Design the C-shaped body of a desk clamp that carries a pendulum rig. Desks are up to 30 mm thick.

Datum: the face on the desk top, z = 0, and the inside of the clamp's back, x = 0, with the desk towards minus x. The rig stands on top on 2 mm feet and is held by four M4 × 6 screws on a 51 mm square centred at x = -35.5. Nothing may stick out towards the desk.

From below, an M10 × 1 screw at x = -22 pushes a pad up with 1.1 kN. It runs in a 17 mm square weld nut, 8 mm high, on the inside of the lower jaw. Pad and facing take 7.5 mm. The screw's tip is formed to 7.5 mm across after assembly, by a tool that comes straight down from above.

The rig rocks with up to 10 N m. We build 1,000 a year.

Desk, pad and nut need 30 + 7.5 + 8 = 45.5 mm, so the jaws stand 50 mm apart.

The frame is a laser-cut strip of S355MC, 4 mm thick and 64 mm wide, with two bends and powder coat. Ordinary S355 may crack at the 3.2 mm inside radius. The thrust acts 24 mm from the middle of the back: 1,100 × 24 / 171 mm³ is 155 MPa, plus 4 MPa of direct pull, under half the yield. A 3 mm plate would reach about 275 MPa. The 4 mm also gives the M4 screws nearly six turns, and their ends finish flush with the desk face.

Against rocking towards the back, the thrust has 19 mm to the end of the bend: 21 N m, twice the load.

The upper jaw is 67 mm long, to take the whole screw square. The lower one is 41 mm, enough for the nut. A 12 mm hole above the screw lets the forming tool in. Holes are drilled and tapped after bending.

The part in FreeCAD (millimetres):

```python
"""Clamp frame."""

import FreeCAD as App
import Part
from FreeCAD import Vector

M4 = 4
MOUNT_PITCH = 51  # square of four M4 between rig and clamp
CLAMP_W, CLAMP_T, CLAMP_CORNER_R = 64, 4, 2
CLAMP_BEND_R = 3.2  # the least that the plate bears on the brake
LONG_JAW, SHORT_JAW, THROAT = 67, 41, 50
MOUNT_X, SPINDLE_X = -35.5, -22
PEEN_HOLE_D = 12  # in the long jaw, behind the pad: the peening tool's way
NUT_HOLE_D = 10.5


def block(x0, x1, z0, z1):
    """A block across the clamp's whole width."""
    return Part.makeBox(x1 - x0, CLAMP_W, z1 - z0, Vector(x0, -CLAMP_W / 2, z0))


def round_bends(box, radius):
    """Round the two edges along Y at the box's high X side."""
    x = box.BoundBox.XMax
    edges = [e for e in box.Edges if e.CenterOfMass.x > x - 0.1 and e.BoundBox.ZLength < 0.1]
    return box.makeFillet(radius, edges)


outer = round_bends(block(-LONG_JAW, CLAMP_T, -THROAT - CLAMP_T, CLAMP_T), CLAMP_BEND_R + CLAMP_T)
throat = round_bends(block(-2 * LONG_JAW, 0, -THROAT, 0), CLAMP_BEND_R)
frame = outer.cut(throat)
frame = frame.cut(block(-2 * LONG_JAW, -SHORT_JAW, -THROAT - 2 * CLAMP_T, -THROAT + CLAMP_T))

corners = [e for e in frame.Edges if e.BoundBox.ZLength > CLAMP_T / 2 and e.CenterOfMass.x < 1 - SHORT_JAW]
frame = frame.makeFillet(CLAMP_CORNER_R, corners)

holes = [
    Part.makeCylinder(M4 / 2, CLAMP_T, Vector(MOUNT_X + dx, dy, 0))
    for dx in (-MOUNT_PITCH / 2, MOUNT_PITCH / 2)
    for dy in (-MOUNT_PITCH / 2, MOUNT_PITCH / 2)
]
holes.append(Part.makeCylinder(PEEN_HOLE_D / 2, CLAMP_T, Vector(SPINDLE_X, 0, 0)))
holes.append(Part.makeCylinder(NUT_HOLE_D / 2, CLAMP_T, Vector(SPINDLE_X, 0, -THROAT - CLAMP_T)))

result = frame.cut(holes).removeSplitter()
Part.show(result)
```
